Between the two cheeks of a robot's forearm fork is an opening of 72 mm, through which the fork is bolted on and wired. It needs a lid that keeps dust and splashes off the wires. The lid's seat is a cast recess, 81 mm across the fork by 99 mm along its height, 76 mm behind the wrist's tilt axis, with M3 threads at ±25 mm across and ±41 mm up from the centre. A sponge gasket lies on it, 1.4 mm thick when squeezed. At full tilt, 120° either way, a ring on the wrist swings to within 5.3 mm of the seat near the centre line, and seat and gasket together may stray by 1.6 mm. 200 lids a year.

What settles this lid is the ring that swings past it. Of the 5.3 mm before the seat the gasket takes 1.4. With a plate of 1.5 mm, 2.4 mm remain, which is more than the 1.6 mm that casting and gasket may stray.

The screw heads stand higher than the plate, but they sit 25 mm to each side of the centre line, where the round ring has already curved away.

The plate is 78 × 96 mm with 5 mm corners, so it drops into the recess with 1.5 mm of play all round. At its narrowest it overlaps the opening by 3 mm. Flat steel, cut by laser with four 3.4 mm holes, is stiff enough to press a sponge; powder coating protects it where splashes from the work can reach.

The model, in build123d:

```python
"""Fork plate."""

from collections import namedtuple
from build123d import *

def corners(width, height, at=(0, 0)):
    """The four corners of a rectangle."""
    return [(at[0] + i * width / 2, at[1] + j * height / 2) for i, j in ((1, 1), (-1, 1), (-1, -1), (1, -1))]


Thread = namedtuple("Thread", "pitch clear head sink")
METRIC = {3: Thread(0.5, 3.4, 5.5, 6.5), 4: Thread(0.7, 4.5, 7, 8), 5: Thread(0.8, 5.5, 8.5, 9.5), 6: Thread(1, 6.6, 10, 11), 8: Thread(1.25, 9, 13, 15),
          10: Thread(1.5, 11, 16, 18), 12: Thread(1.75, 13.5, 18, 20)}
SHEET_T = 1.5
FORK_PLATE = (78, 96)
FORK_PLATE_SCREWS = corners(50, 82)


def rounded(width, height, radius, at=(0, 0)):
    with BuildSketch() as outline:
        with Locations(at):
            RectangleRounded(width, height, radius)
    return outline.sketch


def cut_plate(outline, thickness, *holes):
    """A flat piece of sheet; each group of holes is a diameter and its places."""
    with BuildPart() as plate:
        with BuildSketch():
            add(outline)
            for d, places in holes:
                with Locations(*places):
                    Circle(d / 2, mode=Mode.SUBTRACT)
        extrude(amount=thickness)
    return plate.part


result = cut_plate(rounded(*FORK_PLATE, 5), SHEET_T, (METRIC[3].clear, FORK_PLATE_SCREWS))
```
